Above a valve's V-ring packing sits a ring with two jobs: it passes the gland's push to the top V-ring, and it guides the upper part of the stem. Heights are from your underside, where it meets the lips' level.

The stem is 24.5 mm, the packing bore 32 mm. The V-ring below has a 90° ridge, centred on a 28.25 mm diameter, with its crest 1.5 mm up. The gland plate's sleeve, 31.9 mm outside, presses down on you from 4 mm up. The plate is 22.5 mm high and may be bored out from below to suit you, if its sleeve keeps a 2 mm wall.

A hand pushes the stem sideways with 360 N at 52 mm up. The stem's other guide is 20.5 mm below. The stem mustn't touch the plate, whose bore is 25.5 mm. Outdoors, with corrosive cargo below. One per valve, 2,000 a year.

The side load decides the shape. A plain 4 mm ring would take about 1.16 kN on 24.6 × 4 mm, 12 MPa. So I add a neck 16 mm long that lines the plate's bore. Its middle is 12 mm up, where the load is 360 · 72.5 / 32.5 = 803 N, or 2 MPa over the neck's bore.

The material is PTFE with 15% glass, against wear and creep, turned from tube.

The neck is 27.6 mm outside, with a 1.5 mm wall. A 27.7 mm bore in the plate takes it and leaves the sleeve a 2.1 mm wall. The sleeve presses on the shoulder at 4 mm.

The underside has an 82° hollow with a relieved root 2 mm deep, so the V-ring's ridge beds on its edges and doesn't bottom. Play is 0.05 mm a side on the stem and in the packing bore, which keeps the stem off the plate.

The part in OpenSCAD (millimetres):

```openscad
// Upper adapter. Its neck lines the compression plate's bore.

$fn = 96;

SHANK_D = 24.5;
GUIDE_PLAY = 0.05;
LINER_SEAT = 27.7;
LINER_L = 16;
PACKING_D = 32;
UPPER_T = 4;
VEE_H = 1.5;
// each hollow is keener than the square ridge in it, which wedges its lips apart
VEE_ANGLE = 82;
ROOT_W = 1;
ROOT_DEEP = 2;
VEE_R = (PACKING_D + SHANK_D) / 4;
VEE_HALF = (PACKING_D - SHANK_D) / 4;

// A ring or pin about z, from its half section as radius and height.
module turned(points) {
    rotate_extrude() polygon(points);
}

// A packing ring's underside, from stem to bore: a lip, a vee with a relieved root, and a lip.
function hollow(play) =
    let (side = [
        [VEE_HALF - play, 0],
        [VEE_H, 0],
        [ROOT_W / 2, (VEE_H - ROOT_W / 2) / tan(VEE_ANGLE / 2)],
        [ROOT_W / 2, ROOT_DEEP]
    ])
    concat(
        [for (p = side) [VEE_R - p[0], p[1]]],
        [for (i = [len(side) - 1 : -1 : 0]) [VEE_R + side[i][0], side[i][1]]]
    );

neck = LINER_SEAT / 2 - GUIDE_PLAY;
top = UPPER_T + LINER_L;

turned(concat(hollow(GUIDE_PLAY), [
    [PACKING_D / 2 - GUIDE_PLAY, UPPER_T],
    [neck, UPPER_T],
    [neck, top],
    [SHANK_D / 2 + GUIDE_PLAY, top]
]));
```
